This piece holds the mains charging inlet of an outdoor battery vehicle beside a steel corner post, ten times a year. The inlet sits on a closed box 90 mm wide, 130 mm high and 90 mm deep, fixed from behind by four M5 x 12 screws on 66 x 100 mm; from the box's centre, the post's flat side stands 55 mm to the right, and it reaches both in front of and behind the box's back. Plugging in and tugging at the lead put up to 200 N on the box, two cables leave it downward through glands up to 28 mm long, and the earth wire, which comes out 25 mm right of centre, needs a bonding point to the frame that can be reached from the front.

A flat plate behind the box does everything, so I laser-cut it from 6 mm S355 with no folds. It is 110 mm wide: 55 mm to the right, where its straight edge welds to the post, and 55 mm to the left, 10 mm past the box.

The plate is 200 mm high. Its top is level with the box, and it runs 70 mm below, clear of the glands. There an M5 thread, 25 mm right of centre and 45 mm below the box, takes the earth lug. The plate is welded to the post, so this is a direct bond to the frame.

With the plug in, the lead starts about 150 mm in front of the box. A 200 N sideways tug there bends the welded edge by 200 x (90 + 150) = 48,000 Nmm. Over 200 x 6 mm that is about 40 N/mm², far below the 355 N/mm² at which S355 yields. Four 6 mm holes pass the box's screws. The two free corners are rounded to 10 mm.

CAD program (build123d, mm):

```python
"""Inlet bracket."""

from build123d import *

UNIT_M = 5
BRACKET_T = 6
INLET_BOX = (90, 130, 90)
INLET_PLATE = (110, 200)
INLET_PITCH = (66, 100)
EARTH_AT = (25, -110)
INLET_SCREWS = [(u * INLET_PITCH[0] / 2, v * INLET_PITCH[1] / 2) for u in (-1, 1) for v in (-1, 1)]

with BuildPart() as bracket:
    with BuildSketch() as outline:
        with Locations((0, INLET_BOX[1] / 2)):
            Rectangle(*INLET_PLATE, align=(Align.CENTER, Align.MAX))
        fillet(outline.vertices().group_by(Axis.X)[0], 10)
    extrude(amount=BRACKET_T)
    with Locations(*INLET_SCREWS):
        Hole((UNIT_M + 1) / 2)
    with Locations(EARTH_AT):
        Hole(UNIT_M / 2)

result = bracket.part
```
